To make a gripper self-centring, this lever takes half the closing torque, 2.7 N m at 8 bar, from a driven lever and swings its own jaw the opposite way through 20.5°. Taking its pivot as datum, with y up and x outward, it runs greased on a 4 mm dowel in a slot 3.035 mm wide with a floor 9 mm below, and the driven lever's pivot lies 14 mm inboard. That lever offers a hardened, straight-sided socket 6.06 mm wide, open toward this pivot, with its floor 3.75 mm and its mouth 8 mm from its own pivot; it points along the line between pivots at mid-swing. The jaw slips over from above with a 3.02 mm slit, seats at y = 27 mm and is held by two M4 screws at x = 1.2, y = 12 and 23 mm. Open, the jaw leans 17.5° outward; shut, it leans 3.0° inward, where its lip at x = -4.3, y = 51.5 mm meets the other jaw's. The yearly need is 400.

Over 20.5° a single round tooth can do what a gear segment would, so the inboard side of the hub carries one 6 mm knuckle. Its centre is 7.1 mm from the pivot, just over half the pivot distance, which makes the two levers symmetric at both ends of the swing as well as in the middle.

The torque puts 2.7 N m / 7.1 mm = 380 N on the knuckle, about 1,200 MPa of contact pressure on a 3 mm width. That decides case-hardened 16MnCr5. The outline is laser-cut from plate, the knuckle is milled, and the working faces are ground after hardening.

The hub has a 5.4 mm radius, centred 0.8 mm outboard of its 4.03 mm bore, which runs directly on the dowel. Fillets of 1.1 mm blend the knuckle into it. The arm is 8.9 mm wide, flat on both sides for clamping, with 4.1 mm screw holes and a ground end on which the jaw seats.

CAD program (FreeCAD, mm):

```python
"""Follower lever."""

import FreeCAD as App
import Part
from FreeCAD import Vector
from math import asin, atan2, cos, degrees, hypot, radians, sin, sqrt, tan

PIVOT_X = 7
MOUTH = 0.3  # lead-in chamfer of the pivot bore
CROWN_D = 6  # the knuckle: 1220 MPa at 8 bar, on a case that endures 1500
OPEN = 17.5  # each jaw's lean when open
LEVER_T = 3
LEVER_BORE = 4.03  # ground, runs greased on the pivot pin
BACK = 6.2  # the back of lever and jaw
ARM_IN = -2.7
ARM_TOP = 27  # ground, the jaw's seat
ARM_R = 1
ROOT_R = 2.5
ARM_LEAD = 0.3  # lead-in on the faces of the arm's end
ARM_LEAD_ANGLE = 20
SCREW_X = 1.2
SCREW_AT = (12, 23)
LEVER_HOLE_D = 4.1
HUB_R = 5.4
KNUCKLE_NECK_R = 1.1
JAW_TIP = 51.5
LIP_X = -4.3
SHUT = degrees(asin(PIVOT_X / hypot(LIP_X, JAW_TIP)) + atan2(LIP_X, JAW_TIP))  # each jaw's lean inward when the lips meet
SWING = OPEN + SHUT  # 20.5 degrees
MESH_AT = 180 + OPEN - SWING / 2  # knuckle and socket lie between the pivots at half stroke
KNUCKLE_AT = PIVOT_X / cos(radians(SWING / 2))  # the jaws are symmetric when open, at half stroke and when shut


def polar(r, angle):
    return Vector(r * cos(radians(angle)), r * sin(radians(angle)), 0)


KNUCKLE = polar(KNUCKLE_AT, MESH_AT)


def toward(start, end, distance):
    """The point so far from start on the way to end."""
    return start + (end - start).normalize() * distance


def crossing(a, ra, b, rb):
    """The point at ra from a and rb from b, on the left of the way from a to b."""
    d = (b - a).Length
    u = (b - a).normalize()
    along = (d**2 + ra**2 - rb**2) / (2 * d)
    return a + u * along + Vector(-u.y, u.x, 0) * sqrt(ra**2 - along**2)


def arc(centre, start, end):
    """The shorter arc from start to end."""
    middle = toward(centre, (start + end) * 0.5, (start - centre).Length)
    return Part.Arc(start, middle, end).toShape()


def line(start, end):
    return Part.LineSegment(start, end).toShape()


def follower_outline():
    """Arm, hub and knuckle."""
    crown_r = CROWN_D / 2
    hub = Vector(BACK - HUB_R, 0, 0)

    # centres of the fillets
    back_corner = Vector(BACK - ARM_R, ARM_TOP - ARM_R, 0)
    in_corner = Vector(ARM_IN + ARM_R, ARM_TOP - ARM_R, 0)
    root_x = ARM_IN - ROOT_R
    root = Vector(root_x, sqrt((HUB_R + ROOT_R)**2 - (hub.x - root_x)**2), 0)
    upper_neck = crossing(KNUCKLE, crown_r + KNUCKLE_NECK_R, hub, HUB_R + KNUCKLE_NECK_R)
    lower_neck = crossing(hub, HUB_R + KNUCKLE_NECK_R, KNUCKLE, crown_r + KNUCKLE_NECK_R)

    # points where lines and arcs meet, counterclockwise from the hub's back
    p0 = Vector(BACK, 0, 0)
    p1 = Vector(BACK, back_corner.y, 0)
    p2 = Vector(back_corner.x, ARM_TOP, 0)
    p3 = Vector(in_corner.x, ARM_TOP, 0)
    p4 = Vector(ARM_IN, in_corner.y, 0)
    p5 = Vector(ARM_IN, root.y, 0)
    p6 = toward(hub, root, HUB_R)
    p7 = toward(hub, upper_neck, HUB_R)
    p8 = toward(KNUCKLE, upper_neck, crown_r)
    p9 = toward(KNUCKLE, lower_neck, crown_r)
    p10 = toward(hub, lower_neck, HUB_R)
    crown = toward(KNUCKLE, hub, -crown_r)

    return Part.Face(Part.Wire([
        line(p0, p1),
        arc(back_corner, p1, p2),
        line(p2, p3),
        arc(in_corner, p3, p4),
        line(p4, p5),
        arc(root, p5, p6),
        arc(hub, p6, p7),
        arc(upper_neck, p7, p8),
        Part.Arc(p8, crown, p9).toShape(),
        arc(lower_neck, p9, p10),
        arc(hub, p10, p0),
    ]))


outline = follower_outline()
front = -1

outline.translate(Vector(0, 0, -LEVER_T / 2))
plate = outline.extrude(Vector(0, 0, LEVER_T))

# lead-in for the jaw's slit
lead = ARM_LEAD / tan(radians(ARM_LEAD_ANGLE))
cuts = []
for side in (-1, 1):
    points = [
        Vector(-2 * BACK, ARM_TOP + lead, side * (LEVER_T / 2 - 2 * ARM_LEAD)),
        Vector(-2 * BACK, ARM_TOP + lead, side * (LEVER_T / 2 + ARM_LEAD)),
        Vector(-2 * BACK, ARM_TOP - 2 * lead, side * (LEVER_T / 2 + ARM_LEAD)),
    ]
    profile = Part.Face(Part.makePolygon(points + points[:1]))
    cuts.append(profile.extrude(Vector(4 * BACK, 0, 0)))
for cut in cuts:
    plate = plate.cut(cut)

# pivot bore
plate = plate.cut(Part.makeCylinder(LEVER_BORE / 2, 2 * LEVER_T, Vector(0, 0, -LEVER_T)))
mouth_r = LEVER_BORE / 2 + MOUTH
plate = plate.cut(Part.makeCone(mouth_r, 0, mouth_r, Vector(0, 0, front * LEVER_T / 2), Vector(0, 0, -front)))

for at in SCREW_AT:
    plate = plate.cut(Part.makeCylinder(LEVER_HOLE_D / 2, 2 * LEVER_T, Vector(SCREW_X, at, -LEVER_T)))

result = plate
Part.show(result)
```
